A diver stops an underwater vehicle by pulling off a magnetic key. This part carries the key and the reed contact that senses it. One a year.

Datum: the front face of its mount, on the axis.

- Mount: 10 mm thick, with a 20.2 mm hole; an M20 x 1.5 nut, 3 mm high, behind it.
- In front of the mount lies a 10 mm frame plate, whose opening comes within 21 mm of the axis. The key must start at least 15 mm beyond that plate, for a gloved hand.
- Key: a 20.1 mm bore, 18.5 mm deep, held by the friction of a 17.5 x 1.5 O-ring; its magnet lies at the bore's end.
- Reed contact: 8 x 40 mm, within 6 mm of the magnet, potted in from behind, with a 4 mm cable.
- Chlorinated water to 12 m.

All its features share one axis, so it is turned from bar. Aluminium does not shield the reed from the magnet as ordinary steel would, and anodising protects it from the water.

The body is 32 mm across, which leaves 5 mm to the frame plate's opening. At 30 mm long it starts the key 20 mm beyond that plate. Its front face is the key's stop.

The nose is 20 mm in diameter and 18 mm long. A groove 1.1 mm deep squeezes the O-ring by about 23% in the key's bore, and that friction holds the key.

An 8.2 mm bore runs 59 mm in from the back and stops 5 mm short of the tip. The reed therefore ends 5.5 mm from the magnet, behind solid metal, and potting closes the only opening. The 16 mm stud passes the mount and leaves 6 mm for the nut; a 3 mm relief behind the shoulder lets it seat flat.

The part in OpenSCAD (millimetres):

```openscad
// Switch housing. z = 0 bears on the switch plate; a reed contact is potted in its bore.

$fn = 96;

GROOVE = [2.1, 1.15];  // 1.5 cord: width, depth
SWITCH_D = 32;
SWITCH_L = 30;
SWITCH_NOSE_D = 20;
SWITCH_NOSE_L = 18;
SWITCH_STUD = 16;
REED_SEAT = 8.2;
REED_DEPTH = 59;
eps = 0.01;

out = SWITCH_D / 2;
nose = SWITCH_NOSE_D / 2;
top = SWITCH_L + SWITCH_NOSE_L;

// O-ring groove in a spigot that enters this bore.
module piston_groove(bore, z) {
    width = GROOVE[0];
    depth = GROOVE[1];
    rotate_extrude()
        translate([bore / 2 - depth, z - width / 2])
            square([2 * depth, width]);
}

difference() {
    rotate_extrude()
        polygon([
            [0, -SWITCH_STUD], [9, -SWITCH_STUD], [10, 1 - SWITCH_STUD],
            [10, -3], [9, -3], [9, 0],
            [out, 0], [out, SWITCH_L - 1], [out - 1, SWITCH_L],
            [nose, SWITCH_L], [nose, top - 1], [nose - 1, top], [0, top]
        ]);

    piston_groove(SWITCH_NOSE_D + 0.1, SWITCH_L + SWITCH_NOSE_L / 2);

    translate([0, 0, -SWITCH_STUD - eps])
        cylinder(d = REED_SEAT, h = REED_DEPTH + eps);
}
```
